- Covers a white headlight in the left cheek of a small camera drone and holds its lamp.
- Datum: the plane 0.45 mm below the cheek's outer surface, where the lens's face is to lie. x runs toward the tail, y up, z outward.
- The window is 0.1 mm larger all round than the outline (-6.2, -6.8), (-4.5, -2.5), (5.3, -2.3), (6.6, -9.4), (1.7, -9.8), (-2.9, -8.6), with corner radii 0.9, 2, 1, 0.8, 8 and 8.
- The cheek is 1.1 mm thick. The window's sides slant: for each millimetre inward they move 0.78 toward -x and 0.29 toward -y.
- Lamp: 3 mm LED, 4.2 mm long above a 3.8 mm flange, square to the face at (0.4, -6).
- The lens goes in from behind and must not pass out through the front.
- 100,000 a year, used outdoors.

Light has to pass and the lamp has to stay put, so one clear polycarbonate moulding does both jobs.

The plate follows the window's outline and is 1.2 mm thick. Its edges slant as the window's sides do; square edges would jam, since the window shifts by about 0.5 mm from the lens's face to the cheek's inner side.

An ear, 4 mm wide, reaches past the lower edge behind the cheek. It starts 0.75 mm behind the face, and the cheek's inner surface lies at 0.65. It therefore stops the lens from coming out forward and sets its depth to 0.1 mm. Cement holds the lens against it.

Behind the plate stands a round socket, 5.2 mm outside, with a 3.1 mm bore 4.3 mm deep. The lamp slides in until its flange meets the socket's mouth. The bore is 0.1 mm wider than the lamp and doesn't grip it, so cement holds the lamp there too. A honeycomb, 0.15 mm deep, is sunk in the face; the mould's cavity forms it, so it needs no further work.

The model, in CadQuery:

```python
"""Headlight lens left. Its face lies on z = 0 and looks outward, along +z; its edges slant as the window's do."""

import math
import cadquery as cq

WALL, DRAFT, PLAY = 1.1, 1, 0.1
FRAME_RIM = [(-66.9, 16.5), (-52.1, 27.65)]
FLANK = 16
LENS = [(-6.2, -6.8, 0.9), (-4.5, -2.5, 2), (5.3, -2.3, 1), (6.6, -9.4, 0.8), (1.7, -9.8, 8), (-2.9, -8.6, 8)]
LENS_SUNK = 0.45
LENS_EAR, LENS_EAR_BACK, LAMP_AT, LAMP_SOCKET = (0.5, 4.5, -10.6, -8), 2, (0.4, -6), 4.4
CELL_PITCH, CELL_R, CELL_DEEP = 1.4, 0.62, 0.15  # honeycomb
LED_D = 3


def slope(degrees):
    return math.tan(math.radians(degrees))


def outline(corners):
    """A wire through rounded corners (x, y, radius)."""
    points, ends = [cq.Vector(x, y, 0) for x, y, _ in corners], []
    for k, (_, _, radius) in enumerate(corners):
        p = points[k]
        a, b = (points[k - 1] - p).normalized(), (points[(k + 1) % len(points)] - p).normalized()
        half = math.acos(a.dot(b)) / 2
        ends.append((p + a * (radius / math.tan(half)),
                     p + (a + b).normalized() * (radius / math.sin(half) - radius),
                     p + b * (radius / math.tan(half))))
    path = cq.Workplane("XY").moveTo(ends[-1][2].x, ends[-1][2].y)
    for start, middle, end in ends:
        path = path.lineTo(start.x, start.y).threePointArc(middle, end)
    return path.wire().val()


def peg(place, d, z0, z1, draft=DRAFT):
    """A round boss or hole, d across at z0, drawing in toward z1 below it."""
    high = z0 - z1
    return cq.Workplane(obj=cq.Solid.makeCone(
        d / 2, d / 2 - high * slope(draft), high, cq.Vector(*place, z0), cq.Vector(0, 0, -1)))


def lens_slant():
    """The way into the left window, in the lens's own axes."""
    a, b = (cq.Vector(x, -y, 0) for x, y in FRAME_RIM)
    along = (b - a).normalized()
    up = cq.Vector(0, 0, 1) + cq.Vector(along.y, -along.x, 0) * slope(FLANK)
    window = cq.Plane(origin=(0, 0, 0), xDir=along, normal=along.cross(up))
    return window.toLocalCoords(cq.Vector(0, 1, 0))


inward = lens_slant()
rim = outline(LENS)
pane = cq.Solid.extrudeLinear(cq.Face.makeFromWires(rim), inward * ((WALL + PLAY) / -inward.z))

x0, x1, y0, y1 = LENS_EAR
ear_top = LENS_SUNK - WALL - PLAY
ear = (
    cq.Workplane("XY", origin=(x0, y0, -LENS_EAR_BACK))
    .box(x1 - x0, y1 - y0, ear_top + LENS_EAR_BACK, centered=False)
    .edges("|Z")
    .fillet(0.5)
)

lens = (
    cq.Workplane(obj=pane)
    .union(ear)
    .union(peg(LAMP_AT, LED_D + 2.2, -WALL, -WALL - LAMP_SOCKET))
    .cut(peg(LAMP_AT, LED_D + PLAY, -WALL - PLAY, -WALL - LAMP_SOCKET, -DRAFT / 2))
)


def fits(x, y):
    """Whether a cell at (x, y) lies whole within the lens, clear of its rim."""
    return (pane.isInside(cq.Vector(x, y, -CELL_DEEP))
            and rim.distance(cq.Vertex.makeVertex(x, y, 0)) > CELL_R + 0.1)


cells = [(CELL_PITCH * (i + j % 2 / 2), LENS[1][1] - 0.8 - CELL_PITCH * j * math.sqrt(3) / 2) for i in range(-6, 6) for j in range(6)]
cell = cq.Workplane("XY").polygon(6, 2 * CELL_R).extrude(-CELL_DEEP).rotate((0, 0, 0), (0, 0, 1), 30).val()
honeycomb = cq.Workplane("XY").pushPoints([c for c in cells if fits(*c)]).eachpoint(lambda at: cell.moved(at))

result = lens.cut(honeycomb)
```
